A robot's plastic base skin is lowered over its steel base plate and must be fixed to it at six places, yet come off again with the plate's screws. Design the link between the two; 720 a year.

Take the screw's axis on the plate's top face as datum, y outward.
- The plate has a 4.5 mm hole there, for an M4 screw from below.
- The skin's inner face is 17.7 mm outward at plate level and leans inward by 8° as it rises. It is flat here.
- No screw head may show on the skin.
- The skins weigh up to 4 kg over six places. With 5 g for sills, that is 33 N on each.

The air is dry and the floors are hard.

With no visible heads allowed, the bracket is bonded to the skin and screwed to the plate. It is an angle of 2 mm S235, laser-cut, bent once and zinc-plated.

The upright is 40 mm wide and 36 mm high and leans inward by the skin's own 8°. That leaves an even 0.1 mm for adhesive. The slope also means that the faces close only at the end of lowering, so the skin doesn't wipe the adhesive off. Over some 1,200 mm² of bond, 33 N is about 0.03 MPa.

The foot carries the load over 17.6 mm: 33 × 17.6 / (34.6 × 2² / 6) = 25 MPa across the screw's hole, small for steel.

A 5.4 mm hole takes an M4 clinch nut. The thread stays with the bracket, so the screw can be worked from below where no hand reaches the inside. The foot runs 9 mm past the hole's centre to support the nut.

The part in build123d (millimetres):

```python
"""Band bracket. Screwed to the plate first; the band is bonded to it as it is lowered on. The origin is its screw, y points outward."""

import math
from build123d import *

WALL = 3
CLINCH_HOLE = 5.4
BASE_W = 570
BASE_DRAFT = 8
BAND_Z = 55
PLATE_Z = 110
PLATE_T = 4
PLATE_TOP = PLATE_Z + PLATE_T
EDGE = 29
EDGE_X = BASE_W / 2 - EDGE
FRAME_T = 2


def cos(angle):
    return math.cos(math.radians(angle))


def tan(angle):
    return math.tan(math.radians(angle))


def corners_of(corners, closed):
    for k, (x, y, *radius) in enumerate(corners):
        here = Vector(x, y)
        come = here - Vector(*corners[k - 1][:2])
        go = Vector(*corners[(k + 1) % len(corners)][:2]) - here
        if not closed:
            come, go = (go if k == 0 else come), (come if k == len(corners) - 1 else go)
        yield here, come.normalized(), go.normalized(), sum(radius)


def inset(corners, by, closed=True):
    """The parallel outline, so far to the left."""
    result = []
    for here, come, go, radius in corners_of(corners, closed):
        point = here + Vector(0, 0, 1).cross(come + go) * (by / (1 + come.dot(go)))
        result.append((point.X, point.Y, radius and radius - by * math.copysign(1, come.cross(go).Z)))
    return result


def outline(corners):
    """The face inside an outline."""
    ends, edges = [], []
    for here, come, go, radius in corners_of(corners, True):
        half = come.get_angle(go) / 2
        ends.append((here - come * radius * tan(half), here + go * radius * tan(half)))
        if radius:
            middle = here + (go - come).normalized() * radius * (1 / cos(half) - 1)
            edges.append(Edge.make_three_point_arc(ends[-1][0], middle, ends[-1][1]))
    edges += [Edge.make_line(a[1], b[0]) for a, b in zip(ends, ends[1:] + ends[:1]) if (a[1] - b[0]).length > 1e-6]
    face = Face(Wire(edges))
    return face if face.normal_at().Z > 0 else -face


def strip(corners, thickness):
    """The section of a bent sheet; it lies to the left of the corners' line."""
    return outline([*corners, *reversed(inset(corners, thickness, closed=False))])


def across(face, start, end):
    """A side view (y, z), extruded along x."""
    return Solid.extrude(Plane.YZ.offset(start) * face, (end - start, 0, 0))


def pierce(places, diameter, reach=12):
    """Holes through the wall that the places lie on."""
    with Locations(*places):
        Cylinder(diameter / 2, reach, mode=Mode.SUBTRACT)


wall = BASE_W / 2 - (PLATE_TOP - BAND_Z) * tan(BASE_DRAFT) - WALL / cos(BASE_DRAFT) - EDGE_X - 0.1
with BuildPart() as bracket:
    add(across(strip([(-9, 0), (wall, 0, 2 * FRAME_T), (wall - 36 * tan(BASE_DRAFT), 36)], FRAME_T), -20, 20))
    pierce([(0, 0, 0)], CLINCH_HOLE)

result = bracket.part
```
